Cooling air must go through the fins of four accelerator heat sinks, not under them. From the server's underside and rack face: the floor's top is at 1 mm, the sinks' base plates lie from 15 to 20 mm up with the fins above, and their front edges are 55 mm back. They are centred 52 and 156 mm to each side of the middle. Below each plate, the module's own parts lie in a gap from 12.2 to 15 mm up and need a little air too. The side walls' inner faces are 214.3 mm out. The floor is 1 mm steel, brings this part about 50 N over a 430 mm span, and may sag 1 mm. Yearly quantity: 3,000.

One bend does both jobs. An angle of 1 mm galvanised steel, spot welded to the floor, has an 18 mm foot and an upright that ends 20 mm up, level with the top of the base plates. It covers the space below the fins and leaves the fins open. It stands 1 mm ahead of the plates and is 424 mm long, which leaves 2.3 mm at each wall for the tray's bends.

A 60 x 3 mm vent in front of each module, from 12 to 15 mm up, feeds the gap over the module's parts.

The vents weaken the upright. Counting only the sheet below them, the angle still has about 280 mm⁴, and 50 N bends it about 0.9 mm. With no formed features, it is laser cut and takes one stroke on the brake.

The model, in CadQuery:

```python
"""Air dam. Stiffens the floor, and closes the way under the GPU sinks but for a vent to each module."""

import cadquery as cq

T = 1
M = T / 2
DAM_X = 212
DAM_Y = 54
DAM_VENT = (60, 3)
FOOT_W = 18
GPU_XS = (-156, -52, 52, 156)
CHIP_TOP = 15
BASE_T = 5
FIN_Z = CHIP_TOP + BASE_T

# Sheet bent with an inside radius of one thickness
dam = (
    cq.Workplane("YZ", origin=(-DAM_X, 0, 0))
    .polyline([
        (DAM_Y - FOOT_W, T),
        (DAM_Y, T),
        (DAM_Y, FIN_Z),
        (DAM_Y - T, FIN_Z),
        (DAM_Y - T, 2 * T),
        (DAM_Y - FOOT_W, 2 * T),
    ])
    .close()
    .extrude(2 * DAM_X)
    .edges(cq.selectors.NearestToPointSelector((0, DAM_Y - T, 2 * T)))
    .fillet(T)
    .edges(cq.selectors.NearestToPointSelector((0, DAM_Y, T)))
    .fillet(2 * T)
)

# A field of vents through the upright sheet
vents = (
    cq.Workplane("XZ", origin=(0, DAM_Y + M, 0))
    .pushPoints([(x, CHIP_TOP - DAM_VENT[1] / 2) for x in GPU_XS])
    .rect(*DAM_VENT)
    .extrude(2 * T)
)

result = dam.cut(vents)
```
